- Links an air piston to the poppet of a glue valve. It slides through a seal that keeps glue at 6 bar from the air side.
- Datum: the poppet's top face when shut; heights upward (mm). Stroke 3, downward to open.
- Poppet: M3 thread, 6.5 deep, below 0; must stop at 0.
- Seat: 6 bore, from -1 to 4. Glue flows down round the rod here.
- Guides: 5.2 bores at 59 to 66 and 69 to 72. Between them an O-ring for a 5 mm rod.
- Lock nut: M4, 8 high; must stop at 88. The piston's M4 thread, 9 deep, starts at 96.
- The rod goes in from below, through the O-ring's place.
- A spring pulls it shut with up to 48 N, millions of times.
- 300 a year.

The seal sets the diameter and the finish: ground 5 mm bar of stainless 303, left as it is along the sliding length. Everything else is turned below that size, so the M4 end passes the O-ring without cutting it. A short cone at each end of the land leads it in.

Two shoulders, 88 mm apart, stop poppet and lock nut. The valve's stroke therefore follows from fixed lengths and needs no setting.

In the seat the rod is thinned to 4 mm. That opens the ring round it from 8.6 to 15.7 mm², and the thin part is long enough to stay in the seat through the 3 mm stroke.

The weakest place is the 2.3 mm neck behind the M3 thread, where 48 N gives 12 MPa. The upper end reaches 6.5 mm into the piston. The rod is 108 mm long.

The part in OpenSCAD (millimetres):

```openscad
// Valve rod, drawn upward from its lower end at z = 0; the brief's datum, the poppet's top face, is at z = 5.5.
//
// ROD_Z and LOCK_NUT_Z are heights above the valve body's lower end, with the valve shut.

$fn = 96;

VALVE_H = 105;
ROD_D = 5;
ROD_Z = 13.5;
ROD_L = 108;
POST_H = 20;
PISTON_OUT = 10;
LOCK_NUT_H = 8;
LOCK_NUT_Z = VALVE_H + POST_H - PISTON_OUT - LOCK_NUT_H;

ROD_SHOULDER = LOCK_NUT_Z - ROD_Z;
ROD_FOOT = [[1.1, 0], [1.5, 0.4], [1.5, 4], [1.15, 4], [1.15, 5.5], [2, 5.5], [2, 14], [ROD_D / 2, 15]];
ROD_HEAD = [[ROD_D / 2, ROD_SHOULDER - 0.6], [2.35, ROD_SHOULDER], [1.5, ROD_SHOULDER], [1.5, ROD_SHOULDER + 1.5],
            [2, ROD_SHOULDER + 1.5], [2, ROD_L - 0.5], [1.5, ROD_L]];

module valve_rod() {
    rotate_extrude()
        polygon(concat([[0, 0]], ROD_FOOT, ROD_HEAD, [[0, ROD_L]]));
}

valve_rod();
```
